The electrode holder of a titration stand slides on a steel rod, 8 mm across. Your lever must hold it at any height and free it under one thumb. Datum: the rod's axis, at the height of the lever's pivot.

The pivot is a 2 mm pin along x, at y = 7. A spring stands at y = -26 and pushes up with 5 N. It is 6 mm outside, 4.8 inside and 13 mm long as fitted, on a floor 10 mm below the datum. The thumb presses down there.

The lever lies in an open pocket in the holder's arm. The arm leaves 20 mm of width, and the pocket's floor is 2.5 mm below the datum. Above, there is free room for a thumb.

The loaded holder weighs about 1.5 N and gets knocked, so aim for 10 N of hold. Fingers are wet with reagent at times. 3,000 a year.

A lever whose eye cocks on the rod holds at any height without teeth or a clamp screw. The eye is 8.3 mm wide in a body 4 mm thick, so it bites after tilting 4 degrees, about 2.3 mm at the thumb.

The spring's moment is 5 x 33 = 165 N mm. Once cocked, the eye's two edges touch the rod 4.6 mm apart in height, and answer with 36 N each. At a friction of 0.2 that holds 14 N, and weight on the holder makes it bite harder. A knock from below eases the bite, as friction then turns the lever back about its pin: 9 N hold there, and the holder's own 1.5 N make it 10.5.

The edges must not wear round, which asks for a hard, glass-filled plastic. PA6 would be the plain choice, but wet fingers bring reagent onto the lever, and acids and iodine attack PA6. So the lever is PPS with 40% glass, which resists them and is as hard. It is moulded, with a slide for the 2.2 mm pin hole.

The thumb pad is 19 mm across and raised by 1.5 mm. Under it, a recess with a 4.2 mm stub centres the spring. Beside the eye, 2.85 mm remain each side. The spring's 130 N mm there gives 9 MPa.

CAD program (CadQuery, mm):

```python
"""Catch lever, of PPS-GF40 for wet fingers. Its origin is on the rod's axis, at the height of its pin."""

import math
import cadquery as cq

WALL = 2.5  # round the recess under the thumb pad
DRAFT = 1
LEVER_THICK = 4
LEVER_PIN = 7
LEVER_EYE = 8.3
PIN_D = 2
THUMB_D, THUMB_Y = 19, -26


def lean(high, angle=DRAFT):
    return high * math.tan(math.radians(angle))


def peg(d, z0, z1, draft):
    """A round post or hole under the thumb, d across at z0, that narrows by draft toward z1."""
    high = abs(z1 - z0)
    radii = [d / 2, d / 2 - lean(high, draft)][:: 1 if z1 > z0 else -1]
    return cq.Workplane(obj=cq.Solid.makeCone(*radii, high, pnt=cq.Vector(0, THUMB_Y, min(z0, z1))))


def lever_plan(plane):
    """Thumb pad, eye and tail, about the rod."""
    r, tail = 7, 3.4
    pad_y = THUMB_Y + math.sqrt((THUMB_D / 2) ** 2 - r**2)
    turn = math.acos(tail / r)
    tail_y = r * math.sin(turn)
    mid_x, mid_y = r * math.cos(turn / 2), r * math.sin(turn / 2)
    end_y = LEVER_PIN + 2.2
    return (
        plane.moveTo(-r, pad_y)
        .threePointArc((0, THUMB_Y - THUMB_D / 2), (r, pad_y))
        .lineTo(r, 0)
        .threePointArc((mid_x, mid_y), (tail, tail_y))
        .lineTo(tail, end_y)
        .lineTo(-tail, end_y)
        .lineTo(-tail, tail_y)
        .threePointArc((-mid_x, mid_y), (-r, 0))
        .close()
    )


half = LEVER_THICK / 2
eye = cq.Workplane("XY", origin=(0, 0, -half)).circle(LEVER_EYE / 2).extrude(LEVER_THICK)
pin = cq.Workplane("YZ", origin=(0, LEVER_PIN, 0)).circle((PIN_D + 0.2) / 2).extrude(5, both=True)

result = (
    lever_plan(cq.Workplane("XY", origin=(0, 0, -half)))
    .extrude(LEVER_THICK, taper=DRAFT)
    .union(peg(THUMB_D - 0.4, half, half + 1.5, 15))
    .cut(peg(THUMB_D - 2 * WALL, -half, half - 1, DRAFT))
    .union(peg(4.2, half - 1, 1 - half, 5))  # centres the spring
    .cut(eye)
    .cut(pin)
)
```
